- Link between a turning cam and a rocking latch tip, in the door of a wafer box. Four per box, 400,000 a year.
- Datum: cam axis at the door's face; y runs out along the arm, depths count inward. Positions are for the latched state; the arm draws back 9.5 mm.
- Cam: radius 34, front 9.1 deep, with a slot 5.4 wide and 3 deep that drives the arm at y = 29. Push: about 125 N.
- Guides: a channel 26.6 wide with its front face 6.25 deep; two runners behind, at x ±10.3 to ±12.4, 17 deep. The front face is open from y = 80 to 120; from there a pocket 12 wide, its bottom 2.5 deep, runs on to y = 124. Only there may the arm stand further forward.
- Tip: 17.5 wide, with hinge pins 4 across and 25.6 long overall, at y = 116, 14.5 deep. It rocks by 8 degrees and must drop in without tools.
- Runs dry: no grease, no metal. 5 to 70 °C, washed.

Dry sliding against polycarbonate points to acetal, and the shape, with a pin at one end and a hinge at the other, to injection moulding in one piece.

The follower pin is 5 mm thick and 3.3 mm long. 125 N acts about 1.8 mm from its root, which gives 225 N mm and 19 MPa, well within what acetal bears. A small bore down the pin keeps it from sinking.

The arm is a channel 26 mm wide: a 2.5 mm web with two side walls. The walls start at y = 45.5, so they stay 2 mm clear of the cam's radius when the arm is drawn back. Near the cam only a narrow web runs on, in front of it.

Notches 4.4 mm wide in the side walls take the tip's pins. They open inward, so the tip is laid in place and the arm set over it. The runners then keep the pins from dropping out. A tongue reaches over the hinge.

The model, in OpenSCAD:

```openscad
// Latch arm. A channel with a follower pin at one end; at the other, notches for the tip's pins and a tongue over the hinge.

$fn = 96;

SHEET = 3;
PLAY = 0.3;
CAM_R = 34;
// follower pin as latched
PIN_R = 29;
PIN_D = 5;
EYE_R = 5.5;
STROKE = 9.5;
ARM_W = 26;
ARM_Z = 6.3;
ARM_T = 2.5;
TONGUE = [96, 107, 121];  // root, step and end of the arm's tongue
HINGE_Y = 116;
HINGE_Z = 14.5;
HINGE_D = 4;
SIDES = [1, -1];
eps = 0.01;

w = ARM_W / 2;
heel = CAM_R + STROKE + 2;
end = HINGE_Y + 15;
under = -ARM_Z - ARM_T;

// A half outline and its mirror image across x = 0.
function both(points) = concat(
    points,
    [for (i = [len(points) - 1 : -1 : 0]) if (points[i][0] != 0) [-points[i][0], points[i][1]]]
);

// A rib, boss or pocket that narrows from z0 to z1, with a root of eps behind z0.
module block(x0, x1, y0, y1, z0, z1, draft = 1) {
    h = abs(z1 - z0);
    d = h * tan(draft);
    size = [abs(x1 - x0), abs(y1 - y0)];
    translate([(x0 + x1) / 2, (y0 + y1) / 2, z0])
        mirror([0, 0, z1 < z0 ? 1 : 0])
            hull() {
                translate([0, 0, -eps])
                    linear_extrude(height = eps)
                        square(size, center = true);
                linear_extrude(height = h, scale = [1 - 2 * d / size[0], 1 - 2 * d / size[1]])
                    square(size, center = true);
            }
}

module plate() {
    translate([0, 0, under])
        linear_extrude(height = ARM_T) {
            polygon(both([
                [EYE_R, PIN_R], [7, heel], [w, heel], [w, end], [7, end],
                [7, HINGE_Y - 4], [5.8, HINGE_Y - 4], [5.8, TONGUE[0]],
                [4.4, TONGUE[0]], [4.4, TONGUE[2]]
            ]));
            translate([0, PIN_R])
                circle(EYE_R);
        }
}

difference() {
    union() {
        plate();
        block(-4, 4, TONGUE[1], TONGUE[2] - PLAY, -ARM_Z, 1.2 - ARM_Z, 10);
        for (s = SIDES)
            block(s * (w - ARM_T), s * w, heel, end, under, -HINGE_Z - HINGE_D / 2 - 0.2);
        // follower pin
        translate([0, PIN_R, under - SHEET - PLAY])
            cylinder(d = PIN_D, h = SHEET + PLAY + eps);
    }
    // notches for the tip's pins
    block(-w - 1, w + 1, HINGE_Y - HINGE_D / 2 - 0.2, HINGE_Y + HINGE_D / 2 + 0.2,
          -HINGE_Z - HINGE_D, HINGE_D / 2 - HINGE_Z);
    // bore through the follower pin
    translate([0, PIN_R, under])
        cylinder(r = 0.9, h = 2 * (SHEET + PLAY + eps), center = true);
}
```
